The last joint of a palletizing robot needs an output piece: the gripper bolts to it, and it covers the reducer above. Zero is the reducer's output face; up is towards the arm.

The output is Ø96 with six M8 threads on Ø80, 18 mm deep, and a 6 mm pin hole on the same circle, midway between two threads. Round it hangs the reducer's fixed case, which begins at +8 and is up to Ø133, and at +42 the arm's Ø164 hub ends. A dimple in the hub's side marks the joint's zero, and the output piece needs one to match. Grease for the reducer must be filled in from this side, at its centre.

Below, customers expect ISO 9409-1-100-6-M8: six M8 on Ø100, an 8 mm pin on the same circle and a Ø63 recess.

The gripper and its load weigh 65 kg. Torque peaks at 345 N·m, and the joint bears 784 N·m of tilt. Grippers are changed often. Quantity: 200 a year.

Everything here is round about one axis, so the drum is turned from C45 bar, and its holes are made afterwards. Steel adds weight at the wrist, but its M8 threads stand frequent gripper changes.

Outside it is Ø164, flush with the arm's hub, and its rim ends 2 mm below it. The Ø140 bore leaves 3.5 mm round the fixed case.

The floor is 28 mm thick, with a seat for the Ø96 output sunk 3 mm into it, so the tool face lies 25 mm below the output. Six M8 screws come up from the tool side, their heads sunk 9 mm so that the gripper seats flat. They are turned 15° from the tool's pattern, which leaves about 4 mm of metal between a head's counterbore and the nearest tool thread.

A Ø25 sump, 14 mm deep, lies under the reducer's centre. A plugged M10 × 1 hole from the side feeds grease into it.

CAD program (CadQuery, mm):

```python
"""Drum. Its tool face lies on z = 0, and up is towards the arm; the reducer's output face, the brief's zero, is at z = 25."""

import math
import cadquery as cq

LEAD_IN = 1
FIT = 0.02  # a hole that grips a dowel or a bearing is so much under size, one that slides over it so much over
PITCH = {8: 1.25}
TAP_DRILL = {8: 6.8}
CLEAR = {8: 9}
SINK = {8: 14}
PLUG = 10
PLUG_PITCH = 1
PLUG_LONG = 8
GREASE_WAY = 7


def ring(pcd, count, start=0):
    """Points on a pitch circle."""
    turns = [math.radians(start + 360 * k / count) for k in range(count)]
    return [(pcd / 2 * math.cos(t), pcd / 2 * math.sin(t)) for t in turns]


def ream_drill(d):
    return round(d) - (0.2 if d < 13 else 0.5)


def port(hub, angle, z):
    """The mouth of a radial hole in a hub, and the way in."""
    (u, v), = ring(2, 1, angle)
    return cq.Plane(origin=(u * hub / 2, v * hub / 2, z), xDir=(0, 0, 1), normal=(-u, -v, 0))


# The reducer's output side
OUTPUT, OUT_PCD, OUT_COUNT, OUT_BOLT = 96, 80, 6, 8

WRIST_HUB = 164
DRUM_HIGH, DRUM_BORE, DRUM_FLOOR, DRUM_SUNK, DRUM_EDGE = 65, 140, 28, 3, 2
TOOL_PCD, TOOL_RECESS, TOOL_RECESS_DEEP = 100, 63, 6  # ISO 9409-1-100-6-M8
TOOL_BOLT, TOOL_THREAD = 8, 14
TOOL_PIN, TOOL_PIN_DEEP = 8, 10
CARRIER_DOWEL, CARRIER_DOWEL_DEEP = 6 - FIT, 8
DRUM_TURN = 15  # the drum's screws stand between the tool's
SUMP, SUMP_DEEP = 25, 14  # under the reducer's centre, where its grease goes in
DRUM_SEAT = DRUM_FLOOR - DRUM_SUNK
DRUM_SUMP_Z = DRUM_SEAT - SUMP_DEEP


def bores(plane, points, d, depth):
    """Round cutters of one size, from their mouths on a plane."""
    return cq.Workplane(plane).pushPoints(points).circle(d / 2).extrude(depth)


# The half section, from corners (diameter, z)
profile = [
    (WRIST_HUB - 2 * DRUM_EDGE, 0),
    (WRIST_HUB, DRUM_EDGE),
    (WRIST_HUB, DRUM_HIGH - 1),
    (WRIST_HUB - 2, DRUM_HIGH),
    (DRUM_BORE + 2, DRUM_HIGH),
    (DRUM_BORE, DRUM_HIGH - 1),
    (DRUM_BORE, DRUM_FLOOR),
    (OUTPUT + 2 * LEAD_IN, DRUM_FLOOR),
    (OUTPUT, DRUM_FLOOR - LEAD_IN),
    (OUTPUT, DRUM_SEAT),
    (SUMP, DRUM_SEAT),
    (SUMP, DRUM_SUMP_Z),
    (0, DRUM_SUMP_Z),
    (0, TOOL_RECESS_DEEP),
    (TOOL_RECESS, TOOL_RECESS_DEEP),
    (TOOL_RECESS, LEAD_IN),
    (TOOL_RECESS + 2 * LEAD_IN, 0),
]
drum = (
    cq.Workplane("XZ")
    .polyline([(d / 2, z) for d, z in profile])
    .close()
    .revolve(360, (0, 0), (0, 1))
)

tool_face = cq.Plane.XY()
seat = cq.Plane.XY(origin=(0, 0, DRUM_SEAT))

# Carrier screws, with counterbores for their heads
carrier_screws = ring(OUT_PCD, OUT_COUNT, DRUM_TURN)
drum = drum.cut(bores(tool_face, carrier_screws, CLEAR[OUT_BOLT], DRUM_SEAT))
drum = drum.cut(bores(tool_face, carrier_screws, SINK[OUT_BOLT], 9))

# Tool screws. A blind thread's drill goes three pitches deeper.
tool_screws = ring(TOOL_PCD, 6, 30)
drum = drum.cut(bores(tool_face, tool_screws, TOOL_BOLT, TOOL_THREAD))
drum = drum.cut(bores(tool_face, tool_screws, TAP_DRILL[TOOL_BOLT], TOOL_THREAD + 3 * PITCH[TOOL_BOLT]))

# Tool pin
tool_pin = ring(TOOL_PCD, 1)
drum = drum.cut(bores(tool_face, tool_pin, TOOL_PIN, TOOL_PIN_DEEP))
drum = drum.cut(bores(tool_face, tool_pin, ream_drill(TOOL_PIN), TOOL_PIN_DEEP + 1.5))

# Carrier dowel, down from the reducer's seat
carrier_dowel = ring(OUT_PCD, 1, DRUM_TURN + 180 / OUT_COUNT)
drum = drum.cut(bores(seat, carrier_dowel, CARRIER_DOWEL, -CARRIER_DOWEL_DEEP))
drum = drum.cut(bores(seat, carrier_dowel, ream_drill(CARRIER_DOWEL), -(CARRIER_DOWEL_DEEP + 1.5)))

# A plug's blind thread, and the narrower way from it into the grease room
grease_port = port(WRIST_HUB, 112, DRUM_SUMP_Z + 4)
drum = drum.cut(bores(grease_port, [(0, 0)], GREASE_WAY, (WRIST_HUB - SUMP) / 2 + 1))
drum = drum.cut(bores(grease_port, [(0, 0)], PLUG, PLUG_LONG + 3))
drum = drum.cut(bores(grease_port, [(0, 0)], PLUG - PLUG_PITCH, PLUG_LONG + 3 + 3 * PLUG_PITCH))

# A drilled dimple on the +Y side; when it stands under the one in the arm's hub, the joint is at zero.
MARK, MARK_DEEP = 3, 2
zero_mark = (
    cq.Workplane("YZ", origin=(0, WRIST_HUB / 2, DRUM_HIGH - 7))
    .polyline([(0, 0), (0, MARK / 2), (-MARK_DEEP, MARK / 2), (-MARK_DEEP - 0.3 * MARK, 0)])
    .close()
    .revolve(360, (0, 0), (1, 0))
)
drum = drum.cut(zero_mark)

result = drum
```
